Bolted to a machine bed, this piece is both beam and guideway for a block 60 mm wide and 75 mm long, which runs on two rows of 5 mm balls under 5 kN and needs 200 mm of travel; over its stops the block is 118 mm long. Measured from the base and the middle, the ball centres lie 23 mm up at ±30.25 mm with 45 degree contact, the block's underside is 12 mm up over the middle 22 mm and rises to 16.5 mm at its sides, and rubber lips press on the top, 30.5 mm up, out to 35 mm. Rubber wipers at the block's ends reach into the ball tracks and clear the rest of the channel by 0.2 mm. Each end takes four M5 screws (±37.5 mm, 6 and 24 mm up) and two 4 mm dowels (±37.5 mm, 15 mm up), the bed has M6 holes in rows 46 mm apart at 100 mm pitch, a switch track needs two M2.5 holes in either side (21 mm up, 200 mm apart), and 5,000 a year are needed for halls with oil mist.

The 45 degree contact turns 5 kN of weight into 2.5 kN outward on each wall, so the section is a U with a thick floor. In the middle the floor is 10 mm thick, and the 44 N m from each wall bends it to 35 MPa over the block's length.

A drawn U blank of C45 is sawn and milled. The tracks are induction hardened and ground, since balls would dent soft steel.

The walls stand 61 mm apart, 0.5 mm clear of the block on each side. Their tops are flat out to 35 mm for the rubber lips, then slope away. The M6 heads sit on a 5.5 mm seat and end 11.5 mm up, below the floor around them. Cones at the track ends lead the balls in. At 340 mm long, the rail leaves 222 mm beyond the 118 mm block.

CAD program (CadQuery, mm):

```python
"""Rail."""

import math
import cadquery as cq

EDGE, BREAK = 0.5, 0.3  # chamfers and lead-ins, and broken edges
PITCH = {2.5: 0.45, 3: 0.5, 4: 0.7, 5: 0.8, 6: 1}
CLEARANCE = {3: 3.4, 4: 4.5, 5: 5.5, 6: 6.6}
TAP_RUNOUT = 3  # pitches of drilled hole under a blind thread
DRILL_POINT = 118
RAIL_L, RAIL_W, RAIL_H = 340, 86, 30.5
DATUM_H, WALL_W = 12, 85  # the datum bands, and the width over the walls above them
CHANNEL_W = 61
FLOOR_Z, FLOOR_FLAT_W, CORNER_Z, CORNER_R = 10.5, 22, 15, 3
CROWN_W, CROWN_ANGLE = 70, 30  # the wall tops are flat to this width, then slope outward
FOOT_CHAMFER = 1.5
RELIEF_W, RELIEF_DEEP = 24, 0.5  # under the floor
BASE_M, BASE_ROWS, BASE_FIRST, BASE_PITCH, BASE_COUNT = 6, 46, 70, 100, 3
BASE_CBORE_D, BASE_SEAT_Z = 11, 5.5
TRACK_M, TRACK_DEEP, TRACK_Z, TRACK_PITCH = 2.5, 4, 21, 200  # holes for a switch track
END_M, END_DEEP, END_X, END_Z = 5, 12, 37.5, (6, 24)  # screws in both ends
DOWEL_Z = 15
DOWEL_PRESS = (3.98, 7.5, 3.5)  # in the rail, finished after hardening from the same datums as the tracks
DOWEL_RUNOUT = 1  # of drilled hole under the fit
CONTACT_ANGLE = 45
GUIDE_BALL = 5
ROW_X = 30.25
ROW_Z = 23
TRACK_FLARE = 85
RAIL_MOUTH = 0.8  # lead-in of the rail's tracks, for balls and wipers
NUT_BALL = 3
CONFORMITY = {GUIDE_BALL: 0.52, NUT_BALL: 0.54}  # each flank's radius, in ball diameters
SIDES = (-1, 1)
BASE_HOLES = [(s * BASE_ROWS / 2, BASE_FIRST + k * BASE_PITCH) for s in SIDES for k in range(BASE_COUNT)]
TRACK_Y = (BASE_FIRST, BASE_FIRST + TRACK_PITCH)
END_HOLES = [(s * END_X, z) for s in SIDES for z in END_Z]
DOWEL_HOLES = [(s * END_X, DOWEL_Z) for s in SIDES]
ROWS = [(s * ROW_X, ROW_Z) for s in SIDES]


def on_end(y, way, points):
    """Places on a face across the rail that looks along way (+1 or -1) times y."""
    return [cq.Location((x, y, z), (-90 * way, 0, 0)) for x, z in points]


def on_both_ends(points):
    """Places on both end faces of the rail."""
    return on_end(0, -1, points) + on_end(RAIL_L, 1, points)


def placed(tool, places):
    """Copies of a tool at the given places."""
    return cq.Workplane("XY").newObject([tool.val().moved(place) for place in places])


def turned(*profile):
    """A solid about z from its half section (radius, z)."""
    return cq.Workplane("XZ").polyline(profile).close().revolve(360, (0, 0, 0), (0, 1, 0))


def point_length(d):
    return d / 2 / math.tan(math.radians(DRILL_POINT / 2))


def tapped_hole(m, deep):
    """A blind tapped hole below z = 0, with its countersink and drill point."""
    core, drilled, sink = m - PITCH[m], deep + TAP_RUNOUT * PITCH[m], PITCH[m] / 2
    return turned((0, 0), (m / 2 + sink, 0), (m / 2, -sink), (m / 2, -deep), (core / 2, -deep), (core / 2, -drilled), (0, -drilled - point_length(core)))


def dowel_hole(d, deep, drill):
    """A fitting hole below z = 0, with its lead-in and the drilled run-out under it."""
    drilled = deep + DOWEL_RUNOUT
    return turned((0, 0), (d / 2 + BREAK, 0), (d / 2, -BREAK), (d / 2, -deep), (drill / 2, -deep), (drill / 2, -drilled), (0, -drilled - point_length(drill)))


def flank_point(ball, angle):
    """(depth, half width) of a gothic arch, from the ball's centre, where its flank has turned by angle."""
    radius, off = CONFORMITY[ball] * ball, (CONFORMITY[ball] - 0.5) * ball
    depth, half = (radius * f(math.radians(angle)) - off * f(math.radians(CONTACT_ANGLE)) for f in (math.cos, math.sin))
    return depth, half


def gothic_arch(plane, ball, flare):
    """A ball track's section: the ball's centre is the origin, the arch points to +x, and its flanks run straight from flare degrees on."""
    apex_angle = math.degrees(math.asin((1 - 0.5 / CONFORMITY[ball]) * math.sin(math.radians(CONTACT_ANGLE))))
    apex, contact, end = (flank_point(ball, angle) for angle in (apex_angle, CONTACT_ANGLE, flare))
    mouth = (-ball / 10, end[1] + (end[0] + ball / 10) / math.tan(math.radians(flare)))
    return (
        plane.moveTo(*apex)
        .threePointArc(contact, end)
        .lineTo(*mouth)
        .lineTo(mouth[0], -mouth[1])
        .lineTo(end[0], -end[1])
        .threePointArc((contact[0], -contact[1]), apex)
        .close()
    )


crown_drop = (WALL_W - CROWN_W) / 2 * math.tan(math.radians(CROWN_ANGLE))
half = [(RELIEF_W / 2, RELIEF_DEEP), (RELIEF_W / 2, 0), (RAIL_W / 2 - FOOT_CHAMFER, 0), (RAIL_W / 2, FOOT_CHAMFER), (RAIL_W / 2, DATUM_H),
        (WALL_W / 2, DATUM_H), (WALL_W / 2, RAIL_H - crown_drop), (CROWN_W / 2, RAIL_H), (CHANNEL_W / 2 + EDGE, RAIL_H),
        (CHANNEL_W / 2, RAIL_H - EDGE), (CHANNEL_W / 2, CORNER_Z), (FLOOR_FLAT_W / 2, FLOOR_Z)]
track = gothic_arch(cq.Workplane("XZ", origin=(ROW_X, 0, ROW_Z)), GUIDE_BALL, TRACK_FLARE).extrude(-RAIL_L)
mouth_r = GUIDE_BALL / 2 + RAIL_MOUTH

rail = (
    cq.Workplane("XZ")
    .polyline(half + [(-x, z) for x, z in reversed(half)])
    .close()
    .extrude(-RAIL_L)
    .edges("|Y")
    .edges(cq.selectors.BoxSelector((-RAIL_W, 0, CORNER_Z - 0.1), (RAIL_W, RAIL_L, CORNER_Z + 0.1)))
    .fillet(CORNER_R)
    .cut(track)
    .cut(track.mirror("YZ"))
)
rail = (
    rail.copyWorkplane(cq.Workplane("XY", origin=(0, 0, RAIL_H)))
    .pushPoints(BASE_HOLES)
    .cboreHole(CLEARANCE[BASE_M], BASE_CBORE_D, RAIL_H - BASE_SEAT_Z)
)
rail = rail.cut(placed(tapped_hole(END_M, END_DEEP), on_both_ends(END_HOLES)))
rail = rail.cut(placed(dowel_hole(*DOWEL_PRESS), on_both_ends(DOWEL_HOLES)))

# lead-ins of the tracks
rail = rail.cut(placed(turned((0, 0), (mouth_r, 0), (0, -mouth_r)), on_both_ends(ROWS)))

# and of the wall tops, for the rubber lips
for y in (0, RAIL_L):
    rail = rail.cut(cq.Workplane("YZ", origin=(0, y, RAIL_H)).polygon(4, 2 * EDGE).extrude(RAIL_W, both=True))

track_holes = [cq.Location((s * WALL_W / 2, y, TRACK_Z), (0, 90 * s, 0)) for s in SIDES for y in TRACK_Y]
rail = rail.cut(placed(tapped_hole(TRACK_M, TRACK_DEEP), track_holes))

result = rail
```
